Half of an extension table's top, this panel meets the other half, or a leaf stored elsewhere, at a straight seam; both are 25 mm thick and 1,219 mm wide, with 10 mm edge holes at mid-thickness, 229 and 562 mm each side of the centreline, for shared locating pins. From the seam, neighbours' screws enter its underside 14 to 18 mm: slide rails at 54, 194, 334 and 474, 399 off centre; a batten at 48, 242 and 436 on centre; side aprons at 50, 360 and 595, 545.5 off centre, leaning 25° outward; an end apron at 794.5, on centre and 345 either side; aligners at 17, 490 and 147 to one side and 435 to the other. It must cover legs reaching 813.5 from the seam and 559.5 off centre, carry 500 N spread, bear sanding and refinishing, and live at 35 to 65 % humidity; 300 a year.

Refinishing calls for solid wood, so I glue up oak boards, rout the outline and lacquer it. The grain runs along the seam. Were it square to the seam, a leaf one moisture point drier would shift its outer pin holes by 562 × 0.0037 = 2 mm and no longer fit.

The panel is 863.5 mm long, 50 mm past the legs. Its outer corners have a 120 mm radius, which still covers the leg's corner by 21 mm. The outer edges are rounded to 6 mm; the seam stays sharp so that the joint looks closed.

All 23 screw holes are drilled from below, 19 mm deep, so at least 6 mm of oak remains above them for sanding. They are 3.4 mm for the rails and aprons and 3 mm for the batten and aligners. The four pin holes are 21 mm deep, bored in a jig from the seam edge.

CAD program (FreeCAD, mm):

```python
"""Left top, drawn top face down: the seam is at x = 0 with the panel toward -x, the underside at z = 0 and the upper face at z = -25."""

from math import cos, radians, sin

import FreeCAD as App
import Part
from FreeCAD import Vector

LENGTH = 1727
WIDTH = 1219
CORNER_R, EDGE_R = 120, 6
TOP_T = 25
PIN_Y = (-562, -229, 229, 562)  # table pins in the seam
PIN_HOLE = 10
PIN_IN = 20
PIN_HOLE_DEPTH = PIN_IN + 1
SLIDE_SCREW, APRON_SCREW, BATTEN_SCREW = (4.8, 38, 3.4), (4.8, 32, 3.4), (4.2, 32, 3)  # No. 10 and No. 8, washer heads
ALIGNER_SCREW = (4.2, 16, 3)
PILOTS = {"slide": SLIDE_SCREW[2], "end apron": APRON_SCREW[2], "apron": APRON_SCREW[2], "batten": BATTEN_SCREW[2], "aligner": ALIGNER_SCREW[2]}
PILOT_DEPTH = 19
LEG_W = 95
LEG_SETBACK = 50
LEG_X, LEG_Y = (LENGTH - LEG_W) / 2 - LEG_SETBACK, (WIDTH - LEG_W) / 2 - LEG_SETBACK
STRIP_T = 21
REVEAL = 5
APRON_IN = LEG_W / 2 - REVEAL - STRIP_T  # from a leg's axis out to the apron's inner face
SLANT = 25
SEAM_POCKET = 50
FIXED_POCKET = 360
POCKET_EXIT = 12
SIDE_POCKETS = (SEAM_POCKET, FIXED_POCKET, 595)
END_POCKETS = (-345, 0, 345)
END_SCREW_IN = 7  # the top moves across the end aprons, so their screws stand upright and slide on level seats
SLIDE_Y = 372
RAIL_T = 22
CENTRE_T = 25
RAIL_SCREWS = (54, 194, 334, 474)
RAIL_SCREW_IN = 8
PLAY = 0.5
RAIL_Y = CENTRE_T / 2 + PLAY  # from the slide's middle to a side rail's grooved face
BATTEN_SCREWS = (48, 242, 436)
ALIGNER_Y, ALIGNER_X = (-490, -147, 435), 17


def pocket(x, side):
    """Where a pocket screw leaves its apron, and the direction up the screw."""
    slant = radians(SLANT)
    origin = Vector(x, side * (LEG_Y + APRON_IN + POCKET_EXIT), 0)
    return origin, Vector(0, -side * sin(slant), cos(slant))


rail_y = SLIDE_Y + RAIL_Y + RAIL_T - RAIL_SCREW_IN
screws = {
    "slide": [(-x, y) for y in (rail_y, -rail_y) for x in RAIL_SCREWS],
    "batten": [(-x, 0) for x in BATTEN_SCREWS],
    "aligner": [(-ALIGNER_X, -y) for y in ALIGNER_Y],
    "end apron": [(-(LEG_X + APRON_IN + END_SCREW_IN), y) for y in END_POCKETS],
}

part = Part.makeBox(LENGTH / 2, WIDTH, TOP_T, Vector(-LENGTH / 2, -WIDTH / 2, -TOP_T))
corners = [e for e in part.Edges if e.BoundBox.ZLength > 1 and e.BoundBox.XMax < -1]
part = part.makeFillet(CORNER_R, corners)
# the seam keeps its sharp edges
rims = [e for e in part.Edges if e.BoundBox.ZLength < 1 and e.BoundBox.XMin < -1]
part = part.makeFillet(EDGE_R, rims)

holes = []
for kind, places in screws.items():
    for x, y in places:
        holes.append(Part.makeCylinder(PILOTS[kind] / 2, PILOT_DEPTH, Vector(x, y, 0), Vector(0, 0, -1)))

for side in (1, -1):
    for x in SIDE_POCKETS:
        origin, axis = pocket(-x, side)
        for direction in (axis, -axis):
            holes.append(Part.makeCylinder(PILOTS["apron"] / 2, PILOT_DEPTH, origin, direction))

for y in PIN_Y:
    holes.append(Part.makeCylinder(PIN_HOLE / 2, PIN_HOLE_DEPTH, Vector(0, y, -TOP_T / 2), Vector(-1, 0, 0)))

result = part.cut(holes)
Part.show(result)
```
